The user of a laser engraver sets the focus by hand, and this is the part they turn. It raises and lowers a 0.4 kg laser head over 40 mm, with about 3 N of drag in the guides, and must stay where it is left. One turn should give 1 mm.

Measure from the top of a 1.6 mm nylon washer, 12 mm across, on a 2.5 mm flange with a 6.1 mm hole. Below the flange, an M6 nut thread 10.5 mm long travels with the head; its upper end goes from 9.6 to 49.6 mm below the datum. With the head up, the block around the thread meets the flange; a recess in it, 11.6 mm across and 5.5 mm deep, leaves room above the thread. The part must not lift out of the flange.

With the head up, a wall stands 6.3 mm in front of the axis and reaches 18 mm above the datum. Fingers need to get hold above it. Farther out, 14.3 mm in front of the axis, the head's fan and cover rise to about 60 mm above the datum. Smoke settles on everything here. Yearly need: 2,000.

One turned piece serves as screw, bearing and knob. It is 303 stainless, which cuts cleanly and stands the smoke without plating.

M6 × 1 gives the millimetre a turn. Its slope of 0.06 is below the thread's friction, so the head stays put. Lifting 7 N takes about 10 N·mm, half of it for the collar's friction, or 2 N at the knob's rim.

The shank reaches 59 mm down, with thread on its lower 50 mm. At the bottom of travel about 9 mm of the nut is still engaged; at the top the nut stops 0.6 mm short of the plain part.

A 10 mm collar bears on the washer. Under the flange a groove, 5 mm in diameter and 0.75 mm wide, takes a 5 mm DIN 6799 circlip, which is about 11 mm across and fits the recess, and leaves 0.4 mm of end play, so the screw turns freely.

The knob is 12 mm across to clear the wall, and 22 mm long on a raised neck, so 19 mm of it stands above the wall. The fan leaves 8 mm in front of it, so thumb and finger hold it by its sides. The slender shank is turned on a tailstock before the knob is knurled.

The part in build123d (millimetres):

```python
"""Focus screw."""

from build123d import *

THREAD_CHAMFER = 0.7
BRACKET_WALL = 2.5
KNOB_D, KNOB, KNOB_CHAMFER, KNOB_NECK_D, KNOB_NECK, COLLAR_D, COLLAR = 12, 22, 0.8, 8, 9, 10, 6
FOCUS_SCREW_D = 6
FOCUS_SCREW_LENGTH = 59
END_PLAY = 0.4  # the focus screw runs free on a nylon washer; its thread locks itself
WASHER_M6 = 1.6
CIRCLIP_GROOVE_D = 5
CIRCLIP_GROOVE = 0.75


def turned(profile):
    """The solid of revolution about z through (radius, z)."""
    with BuildPart() as part:
        with BuildSketch(Plane.XZ):
            with BuildLine():
                Polyline(profile, close=True)
            make_face()
        revolve(axis=Axis.Z)
    return part.part


CIRCLIP_Z = -WASHER_M6 - BRACKET_WALL - END_PLAY


def focus_screw_profile():
    """z = 0 is the collar's underside."""
    shank, groove, knob, top = FOCUS_SCREW_D / 2, CIRCLIP_GROOVE_D / 2, COLLAR + KNOB_NECK, COLLAR + KNOB_NECK + KNOB
    return [(0, -FOCUS_SCREW_LENGTH), (shank - THREAD_CHAMFER, -FOCUS_SCREW_LENGTH), (shank, THREAD_CHAMFER - FOCUS_SCREW_LENGTH),
            (shank, CIRCLIP_Z - CIRCLIP_GROOVE), (groove, CIRCLIP_Z - CIRCLIP_GROOVE), (groove, CIRCLIP_Z), (shank, CIRCLIP_Z), (shank, 0), (COLLAR_D / 2, 0), (COLLAR_D / 2, COLLAR),
            (KNOB_NECK_D / 2, COLLAR), (KNOB_NECK_D / 2, knob), (KNOB_D / 2, knob), (KNOB_D / 2, top - KNOB_CHAMFER), (KNOB_D / 2 - KNOB_CHAMFER, top), (0, top)]


with BuildPart() as screw:
    add(turned(focus_screw_profile()))

result = screw.part
```
